A wood cutter spindle runs at 5,800 r/min in a quill. Please design the lid that holds its upper bearings down and keeps fine dust out of them. Measure heights from the quill's top face.

The quill is 120 mm across, with a 90 mm bore and four M6 threads, 15 mm deep, on a 105 mm circle. The bearings' outer rings end 3.35 mm below its face. The spindle passes through with a diameter of 66 mm. Above, a flinger turns with it: its underside is at 18.5 mm, and a skirt, 86 mm inside and 100 mm outside, hangs down to 11.5 mm.

When the height is set, the belt drags the spindle up against the lid with less than 1,300 N. At the lowest setting the lid dips into a slot 126 mm wide. We need 150 a year.

The lid has to press on the bearings, not on the quill. Its spigot is 4 mm high where the rings lie 3.35 mm deep, so a 0.65 mm gap stays open under the flange and the screws' force goes into the outer rings. The spigot is a ring from 78 to 89.9 mm, which keeps it off the inner ring.

Dust meets a labyrinth. A lip, 76 to 84 mm across and 6 mm high, stands inside the flinger's skirt with 1 mm of radial gap. Behind it the 66.6 mm bore leaves 0.3 mm round the spindle and has two grooves for grease. Nothing rubs at 5,800 r/min.

The skirt passes 0.85 mm above the flange and partly over the screws, so their heads are sunk 6 mm into the 10 mm flange. Each of the four M6 screws takes at most 1,300 / 4 = 325 N of the belt's drag.

Every diameter is concentric, so it is turned from C45, then drilled and blackened.

The model, in CadQuery:

```python
"""Top lid. z = 0 is the flange's underside, 0.65 mm above the quill's top face."""

import cadquery as cq

QUILL_D = 120
TOP_BEARING = (55, 66.2, 90, 18)
LID_T, LID_SPIGOT, LID_CIRCLE, LID_SCREWS, LID_GROOVES = 10, 4, 105, 4, (2, 6)
SHOULDER_D = 66
CLEAR = {4: 4.5, 5: 5.5, 6: 6.6, 8: 9, 10: 11, 12: 13.5}
HEAD = {4: 7, 5: 8.5, 6: 10, 8: 13, 10: 16, 12: 18}


def ring(bore, d, zs):
    return (
        cq.Workplane("XY", origin=(0, 0, zs[0]))
        .circle(d / 2)
        .circle(bore / 2)
        .extrude(zs[1] - zs[0])
    )


def bearing_lid(bore, seat, spigot):
    lid = ring(bore, QUILL_D - 1, (0, LID_T)).union(ring(seat - 12, seat - 0.1, (-spigot, 0)))
    for z in LID_GROOVES:
        lid = lid.cut(ring(bore, bore + 4, (z, z + 2)))  # grease grooves
    return (
        lid.copyWorkplane(cq.Workplane("XY", origin=(0, 0, LID_T)))
        .polarArray(LID_CIRCLE / 2, 45, 360, LID_SCREWS)
        .cboreHole(CLEAR[6], HEAD[6] + 1, 6)
    )


lid = bearing_lid(SHOULDER_D + 0.6, TOP_BEARING[2], LID_SPIGOT)
lid = lid.union(ring(76, 84, (LID_T, LID_T + 6)))  # labyrinth lip

result = lid
```
